- Links a servo motor to the innermost of three concentric shafts in a robot's forearm.
- All distances run forward from the motor's mounting face.
- Motor shaft: shoulder at 7 mm, then 19 mm diameter to 55 mm, with a 6 × 6 mm key. It must not be pressed or struck.
- Driven shaft: 15 mm diameter, starts at 117 mm with a pilot 11 mm across and 4 mm long; involute spline of module 0.8 with 17 teeth from 121 to 141 mm.
- Other parts turn round it at other speeds: a gear with a 35 mm bore from 29 mm, then a tube with a 26 mm bore from 63 mm on.
- The driven shaft moves about 0.3 mm lengthwise as the forearm warms.
- 21.5 N m peak, 3,000 rpm.
- Motor and coupling are withdrawn together. 400 a year.

The room decides the shape: wide where the motor's key is, slim inside the tube. The first 54 mm are 32 mm across and clear the gear's bore by 1.5 mm. The next 82 mm are 24 mm across, 1 mm clear of the tube all round. The step lies at 61 mm, 2 mm before the tube begins.

The motor end is a hand-push bore of 19 mm with a keyway and an M5 set screw. The other end slides on the driven shaft's spline, which takes up the growth and lets the motor pull straight out. About 19 mm of spline engages. At peak its flanks share 21.5 / 0.0068 = 3.2 kN over 17 teeth, so plain C45 is enough.

The piece is turned and reamed. The keyway is blind, so the slotting tool runs out into a 25 mm recess. The spline is broached through the slim part, and a 16 mm mouth leads the shaft in.

CAD program (CadQuery, mm):

```python
"""J6 coupling. z runs forward from its motor end, which lies 7 mm ahead of the motor's mounting face."""

import math
import cadquery as cq


def polar(r, angle):
    return r * math.cos(math.radians(angle)), r * math.sin(math.radians(angle))


KEY_PLAY = 0.08  # a keyway of D10 on a key of h9: hubs are pushed onto the motors by hand, so that no press loads an encoder
KEY_WIDTH, KEY_HEIGHT, KEY_SUNK = 6, 6, 3.5


def involute(base, r):
    return math.tan(a := math.acos(min(base / r, 1))) - a


def spline_flanks(module, teeth, steps=2):
    """Points along each flank of a hub with 20 degree involute splines, in their order round it; a space is centred on +x."""
    pitch = module * teeth / 2
    base = pitch * math.cos(math.radians(20))
    low, high = max(base, pitch - 1.1 * module), pitch + 1.2 * module
    radii = [low + (high - low) * k / steps for k in range(steps + 1)]
    flank = [(r, math.degrees((math.pi / 2 + SPLINE_PLAY) / teeth + involute(base, pitch) - involute(base, r))) for r in radii]
    return [[polar(r, 360 * k / teeth + side * half) for r, half in flank[::-side]] for k in range(teeth) for side in (-1, 1)]


def spline_cutter(module, teeth, z0, z1):
    flanks = spline_flanks(module, teeth)
    sketch = cq.Workplane("XY", origin=(0, 0, z0 - 1)).moveTo(*flanks[0][0]).threePointArc(*flanks[0][1:])
    for start, middle, end in flanks[1:]:
        sketch = sketch.lineTo(*start).threePointArc(middle, end)
    return sketch.close().extrude(z1 - z0 + 2)


SPLINE_PLAY = 0.04
J6_SPLINE = (0.8, 17)
HUB, BORE, LENGTH = 32, 19, 136

# (radius, z) of the turned piece, with every outer corner broken
outside = [(15.5, 0), (HUB / 2, 0.5), (HUB / 2, 53.5), (15.5, 54), (12, 54), (12, 135.5), (11.5, LENGTH)]
inside = [
    (10, 0), (BORE / 2, 0.5), (BORE / 2, 46),
    (12.5, 46), (12.5, 50),  # recess
    (9, 50), (9, 51),
    (7, 51), (6.5, 51.5), (6.5, 132.5), (7, 133),
    (8, 133), (8, 135.5), (8.5, LENGTH),
]
body = cq.Workplane("XZ").polyline(outside + inside[::-1]).close().revolve(360, (0, 0), (0, 1))

body = body.cut(spline_cutter(*J6_SPLINE, 51, LENGTH))

# keyway, which ends in the recess
key_top = BORE / 2 - KEY_SUNK + KEY_HEIGHT
keyway = cq.Workplane("XY", origin=(0, 0, -1)).box(key_top + 0.2, KEY_WIDTH + KEY_PLAY, 50, centered=(False, True, False))
body = body.cut(keyway)

# M5 set screw opposite the key; it holds the hub along a motor's shaft
set_screw = cq.Workplane("YZ", origin=(-HUB / 2 - 0.5, 0, 19)).circle(5 / 2).extrude((HUB - BORE) / 2 + 2.5)
result = body.cut(set_screw)
```
